A drone's rotor motor has a fixed base with two small bearings and a bell that turns above them. This shaft joins the bell to the bearings. Heights start at the lower bearing's underside.

- Bearings: 4 mm bore, 4 mm wide, at 0 to 4 and 18 to 22. Their inner rings are 5.6 mm across, and the outer rings start at 6 mm.
- A 0.5 mm shim lies on the upper bearing.
- Bell: its hub stands on the shim, from 22.5 to 30.5, bored 4.00 mm.
- Pull: 25 N upward at full thrust. Blades and magnets both sit on the bell, so the shaft passes no drive torque.
- Speed: up to 8,880 rpm.
- Dealers must be able to take it out to change bearings.
- 9,000 a year, in dry outdoor air.

The bell should never leave the shaft, but the shaft must leave the bearings. So the top is 4.02 mm, a press fit in the bell, and the rest is 4.00 mm, a push fit in the bearings.

Below the lower bearing a groove, 0.65 mm wide and 3.2 mm in diameter, takes an E-clip. The clip stops the bell from lifting off. The groove's core sees 25 / 8.0 mm² = 3 MPa, so thrust is no concern; fit and straightness are. The shaft runs 2.4 mm below the bearing to leave a shoulder under the clip.

The clip is 7 mm across. Straight against the bearing it would overlap the standing outer ring by 0.5 mm all round, and thrust would draw it on. So the groove lies between 0.5 and 1.15 mm below the bearing, which leaves room for a second shim, 4 x 5.6 x 0.5 mm, between bearing and clip. This shim bears on the inner ring alone; it is asked of the motor's designer.

Stainless 303 turns easily and needs no plating that would spoil the fit. Ends and groove are turned from sawn bar, then the diameter is ground. The lower end has a small chamfer and the top a longer one, to start the bearings and the bell straight.

CAD program (build123d, mm):

```python
"""Motor shaft. The lower bearing's underside, the brief's zero, lies at z = MOTOR_Z = 8.5."""

from math import radians, sin, tan
from build123d import *

MOTOR_PLATE_Z, MOTOR_PLATE_T = 7, 1.5
MOTOR_Z = MOTOR_PLATE_Z + MOTOR_PLATE_T
SHAFT_LOW, SHAFT_TOP = 6.1, 39


def outline(corners):
    """A sketch through corners (u, v) or (u, v, radius)."""
    if sum(a[0] * b[1] - a[1] * b[0] for a, b in zip(corners, corners[1:] + corners[:1])) < 0:
        corners = corners[::-1]
    ends, edges = [], []
    for before, corner, after in zip(corners[-1:] + corners, corners, corners[1:] + corners[:1]):
        here = Vector(*corner[:2])
        back, on = ((Vector(*p[:2]) - here).normalized() for p in (before, after))
        radius, half = corner[2] if corner[2:] else 0, radians(back.get_angle(on)) / 2
        ends.append((here + back * (radius / tan(half)), here + on * (radius / tan(half))))
        if radius:
            edges.append(Edge.make_three_point_arc(ends[-1][0], here + (back + on).normalized() * (radius / sin(half) - radius), ends[-1][1]))
    edges += [Edge.make_line(a[1], b[0]) for a, b in zip(ends, ends[1:] + ends[:1])]
    assert all((b[0] - a[1]).dot(Vector(*q[:2]) - Vector(*p[:2])) > 0 for a, b, p, q in zip(ends, ends[1:] + ends[:1], corners, corners[1:] + corners[:1])), "radii overlap"
    face = Face(Wire(edges))
    return Sketch([face if face.normal_at().Z > 0 else -face])


def turned(profile, mode=Mode.ADD):
    """Revolves corners (radius, z) about Z."""
    add(Solid.revolve(outline(profile).face().moved(Plane.XZ.location), 360, Axis.Z), mode=mode)


SHIM_T = 0.5  # the lower shim keeps the clip off the bearing's outer ring
CLIP_Z = MOTOR_Z - SHIM_T - 0.65

with BuildPart() as shaft:  # 0.02 tight in the bell
    turned([(0, SHAFT_LOW), (1.7, SHAFT_LOW), (2, SHAFT_LOW + 0.3), (2, CLIP_Z), (1.6, CLIP_Z), (1.6, MOTOR_Z - SHIM_T), (2, MOTOR_Z - SHIM_T), (2, 31), (2.01, 31), (2.01, SHAFT_TOP - 0.5), (1.75, SHAFT_TOP), (0, SHAFT_TOP)])

result = shaft.part
```
